Design the plate that joins a small gearmotor to a worm housing; 600 a year. Origin on the worm axis at the housing's lower face.

- Above: the housing's face is 12.4 × 13 mm (x ±6.2, y ±6.5), with an ear to x = −8.4 between y = −6.5 and −3.1. An M1.6 screw comes down through it at (4.5, 4.8) and reaches 2.4 mm below the face. The ear has an M1.6 thread at (−6.7, −4.8).
- A 10 mm ball bearing lies flush in that face. Its outer ring, from 8.6 mm diameter outward, pushes down with up to 225 N. Its inner ring, 6.4 mm across, turns.
- Below: the motor is 10 × 12 mm (x ±5, y ±6) with a centring boss 4 mm across and 0.7 mm high. It has M1.6 threads 2.5 mm deep at y = ±4.5. Its 10 mm shaft must reach 6.5 to 7.5 mm above the housing's face.

The shaft's reach allows 2.5 to 3.5 mm of thickness; I take 2.9 mm. The plate also closes the bearing seat and carries 225 N on two M1.6 screws. These lie on nearly opposite sides of the axis, so the force passes between them. 7075 aluminium is strong enough for threads this small.

The motor covers the hole at (4.5, 4.8), so that one is tapped in the plate and its screw comes from the housing. The ear's hole lies beside the motor, so its screw enters from below.

The motor's own screws lie under the bearing. Their heads are sunk 0.5 mm below the face, and a 4 mm screw still reaches 1.6 mm into the motor. A recess 8 mm across and 0.3 mm deep frees the turning inner ring, while the outer ring stays supported. A 4.05 mm bore centres the motor.

All functional features are milled from the bearing's side in one set-up, so bore and holes agree. The second set-up only faces the back and chamfers the bore's mouth there.

The part in OpenSCAD (millimetres):

```openscad
/* Motor plate. */

$fn = 96;

BLOCK_X = 6.2;
BLOCK_Y = 6.5;
BLOCK_CORNER = 2;
PLATE_T = 2.9;
PLATE_RELIEF = [8, 0.3];  // diameter, depth
MOTOR_PILOT = 4.05;
MOTOR_SCREW_Y = 4.5;
MOTOR_SINK = 0.5;
EAR_X = 8.4;
EAR_W = 3.4;
CORNER_SCREW = [4.5, 4.8];
EAR_SCREW = [-6.7, -4.8];
LEAD_IN = 0.3;
eps = 0.01;

function unit(v) = v / norm(v);

// The arc of radius r that rounds corner p between its neighbours a and b.
function rounded(a, p, b, r, steps = 24) =
    let (
        u = unit(a - p),
        v = unit(b - p),
        half = acos(u * v) / 2,
        centre = p + unit(u + v) * r / sin(half),
        start = p + u * r / tan(half) - centre,
        from = atan2(start[1], start[0]),
        way = u[0] * v[1] - u[1] * v[0] < 0 ? 1 : -1,
        sweep = way * (180 - 2 * half)
    )
    [for (i = [0 : steps])
        centre + r * [cos(from + sweep * i / steps), sin(from + sweep * i / steps)]];

// A polygon; the third number of each corner rounds it.
module outline(corners) {
    n = len(corners);
    xy = [for (c = corners) [c[0], c[1]]];
    polygon([for (i = [0 : n - 1])
        each rounded(xy[(i + n - 1) % n], xy[i], xy[(i + 1) % n], corners[i][2])]);
}

// A round hole from z0 to z1.
module bore(d, z0, z1) {
    translate([0, 0, z0])
        cylinder(d = d, h = z1 - z0);
}

// A through hole with a 90 degree countersink in the top face.
module countersink(d, head, depth) {
    sink = (head + 0.1 - d) / 2;
    // Turned half a facet: the head just reaches the edge of the plate.
    rotate([0, 0, 180 / $fn]) {
        bore(d, -depth - eps, eps);
        translate([0, 0, -sink])
            cylinder(r1 = d / 2, r2 = d / 2 + sink + eps, h = sink + eps);
    }
}

// Chamfers the mouth of a hole that enters at z = 0 and runs upwards.
module lead_in(d) {
    translate([0, 0, -eps])
        cylinder(r1 = d / 2 + LEAD_IN + eps, r2 = d / 2, h = LEAD_IN + eps);
}

motor_plate_corners = [
    [-EAR_X, -BLOCK_Y, 1],
    [BLOCK_X, -BLOCK_Y, BLOCK_CORNER],
    [BLOCK_X, BLOCK_Y, BLOCK_CORNER],
    [-BLOCK_X, BLOCK_Y, BLOCK_CORNER],
    [-BLOCK_X, EAR_W - BLOCK_Y + 2, 3],
    [-EAR_X, EAR_W - BLOCK_Y, 1]
];

module motor_plate() {
    difference() {
        translate([0, 0, -PLATE_T])
            linear_extrude(height = PLATE_T)
                outline(motor_plate_corners);

        bore(PLATE_RELIEF[0], -PLATE_RELIEF[1], eps);
        bore(MOTOR_PILOT, -PLATE_T - eps, eps);
        translate([0, 0, -PLATE_T])
            lead_in(MOTOR_PILOT);
        for (side = [1, -1])
            translate([0, side * MOTOR_SCREW_Y, 0])
                countersink(1.8, 2.9 + 2 * MOTOR_SINK, PLATE_T);
        translate(CORNER_SCREW)
            bore(1.6, -PLATE_T - eps, eps);
        translate(EAR_SCREW)
            bore(1.8, -PLATE_T - eps, eps);
    }
}

motor_plate();
```
